Design the front half of a waiter robot's skirt, the visible shell between base and waist.
- Datum: y forward from the side seams, heights from the floor.
- Lower edge: meets a removable base cover that ends at 300 mm. The outline there is 239 mm to each side and 215 mm forward.
- Upper edge: bonded to the torso at 920 mm, outline 106 mm to each side and 87 mm forward.
- Side edges, at y = 0: bonded to the rear half above 480 mm; below that they meet a removable hatch.
- Inside, two bonded plates locate it, at 298 to 306 mm and 917 to 923 mm.
- A speaker ring, 78 mm across, is bonded in at 856 mm on the centreline, square to the surface.
- Load: body and head, about 60 N, standing on the lower plate; knocks from guests and chairs. The tray's load goes elsewhere.
- Wiped daily. 200 a year.

With 60 N spread round the hem, stiffness against knocks matters more than strength. A doubly curved shell of 3 mm ABS gives that, and it can be vacuum-formed over a plug, which suits 200 a year.

The plug needs a clean draw. I part the skirt at its widest line, y = 0, and let the flanks lean in 1.5 degrees toward the front, so the sheet comes off straight forward. The form flows from the broad hem to the waist in one curve, with no step where the sheet would thin suddenly.

The lower edge stops at 300.7 mm. The narrow gap lets the base cover slide off without scraping the paint. At the bonded edges the shell stops 0.09 mm short of the joint, which leaves room for adhesive before filling and painting.

The speaker's opening is cut after forming, at 78.2 mm: the ring plus 0.1 mm of bond all round.

The model, in CadQuery:

```python
"""Skirt front. Forward is -y here; z is the height from the floor."""

import math
import cadquery as cq

WALL = 3
DRAFT = 1.5
BOND = 0.1  # bond line
EDGE = 0.09  # each shell stops this short of a bonded seam
BASE_TOP = 300  # the base cover ends here, and comes off for service
SEAM = 0.6
WAIST_Z = 920
FIGURE = [
    (0, 283, 243, 225, 2.7, 2.7),
    (170, 261, 232, 212, 2.7, 2.7),
    (380, 225, 202, 186, 2.6, 2.6),
    (580, 185, 160, 150, 2.5, 2.5),
    (760, 141, 112, 110, 2.4, 2.4),
    (860, 117, 89, 89, 2.3, 2.4),
    (925, 106, 87, 82, 2.4, 2.6),
    (970, 112, 102, 84, 2.6, 3),
    (1006, 124, 125, 87, 2.8, 3.6),
    (1041, 137, 145, 87, 2.9, 4.2),
    (1080, 152, 152, 87, 2.9, 4.5),
    (1110, 163, 146, 87, 2.8, 4.5),
    (1143, 173, 125, 87, 2.7, 4.5),
    (1177, 180, 98, 87, 2.7, 4.5),
    (1210, 178, 73, 80, 2.6, 4),
    (1230, 163, 61, 69, 2.5, 3.4),
    (1243, 122, 56, 60, 2.3, 2.6),
    (1255, 74, 54, 56, 2.1, 2.1),
    (1275, 55, 54, 54, 2, 2),
    (1310, 55, 54, 54, 2, 2),
]
SPEAKER_Z = 856
BEZEL_D = 78


def blend(rows):
    """A curve through the rows that never overshoots them, as a function of the way along it, and its length."""
    steps = [math.hypot(*sorted(abs(v - u) for u, v in zip(a, b))[-2:]) for a, b in zip(rows, rows[1:])]
    rates = [[(v - u) / h for u, v in zip(a, b)] for a, b, h in zip(rows, rows[1:], steps)]
    slopes = [rates[0], *([2 * p * q / (p + q) if p * q > 0 else 0 for p, q in zip(a, b)] for a, b in zip(rates, rates[1:])), rates[-1]]

    def row(s):
        k = 0
        while k < len(steps) - 1 and s > steps[k]:
            s, k = s - steps[k], k + 1
        t, h = s / steps[k], steps[k]
        return [(1 + 2 * t) * (1 - t) ** 2 * a + t * (1 - t) ** 2 * h * p + t * t * (3 - 2 * t) * b + t * t * (t - 1) * h * q
                for a, b, p, q in zip(rows[k], rows[k + 1], slopes[k], slopes[k + 1])]

    return row, sum(steps)


def solve(function, value, low, high):
    """Where a rising function has that value."""
    for _ in range(26):
        middle = (low + high) / 2
        low, high = (middle, high) if function(middle) < value else (low, middle)
    return middle


def half_oval(a, width, depth, fullness):
    """A point of a half section that leans in from its parting by the draft, and runs on past it."""
    c, s = math.cos(a), math.sin(a)
    r = (abs(c) ** fullness + max(s, 0) ** fullness) ** (-1 / fullness)
    return (width - math.tan(math.radians(DRAFT)) * depth * r * s) * r * c, depth * r * s


def outward(surface, s, a):
    return (surface(s, a + 0.01) - surface(s, a - 0.01)).cross(surface(s + 0.5, a) - surface(s - 0.5, a)).normalized()


def beneath(surface, s, a, depth):
    return surface(s, a) - outward(surface, s, a) * depth


def lofted(surface, start, end, step, depth, angles):
    """The solid whose skin lies that deep under the surface."""
    count, sections = round((end - start) / step), []
    for k in range(count + 1):
        s = start + (end - start) * k / count
        points = [beneath(surface, s, a, depth) for a in angles]
        if k in (0, count):
            square = (surface(s, 0) - surface(s, 1.5)).cross(surface(s, 3) - surface(s, 1.5)).normalized()
            level = sum(p.dot(square) for p in points) / len(points)
            points = [p + square * (level - p.dot(square)) for p in points]
        curve = cq.Edge.makeSpline(points, parameters=list(range(len(points))))
        sections.append(cq.Wire.assembleEdges([curve, cq.Edge.makeLine(points[-1], points[0])]))
    return cq.Solid.makeLoft(sections)


def half_turn(count, past):
    return [math.pi * k / count for k in range(-past, count + past + 1)]


figure_row, FIGURE_L = blend(FIGURE)


def figure(s, a):
    """The front of base, skirt and torso."""
    z, width, front, _, full_front, _ = figure_row(s)
    x, y = half_oval(a, width, front, full_front)
    return cq.Vector(-x, -y, z)


def at_height(z):
    return solve(lambda s: figure_row(s)[0], z, 0, FIGURE_L)


def figure_skin(z0, z1, depth):
    return lofted(figure, at_height(z0 - 19), at_height(z1 + 19), 17, depth, half_turn(20, 2))


def on_figure(z):
    """The plane that touches the middle of the front at that height; its x is level."""
    s, a = at_height(z), math.pi / 2
    normal = outward(figure, s, a)
    return cq.Plane(figure(s, a), cq.Vector(0, 0, 1).cross(normal), normal)


SPEAKER_SEAT = on_figure(SPEAKER_Z)


def figure_body(z0, z1, depth, past):
    """A slice of the figure, solid to that depth under its skin, that runs on past its edges."""
    ends = max(past, 2 * past)
    return (
        cq.Workplane("XY", origin=(0, past - 150, z0 - ends))
        .box(600, 300, z1 - z0 + 2 * ends, centered=(True, True, False))
        .intersect(cq.Workplane(obj=figure_skin(z0, z1, depth)))
    )


def figure_shell(z0, z1):
    return figure_body(z0, z1, 0, -EDGE).cut(figure_body(z0, z1, WALL, 4))


speaker_hole = cq.Workplane(SPEAKER_SEAT).circle(BEZEL_D / 2 + BOND).extrude(20, both=True)

result = figure_shell(BASE_TOP + SEAM, WAIST_Z).cut(speaker_hole)
```
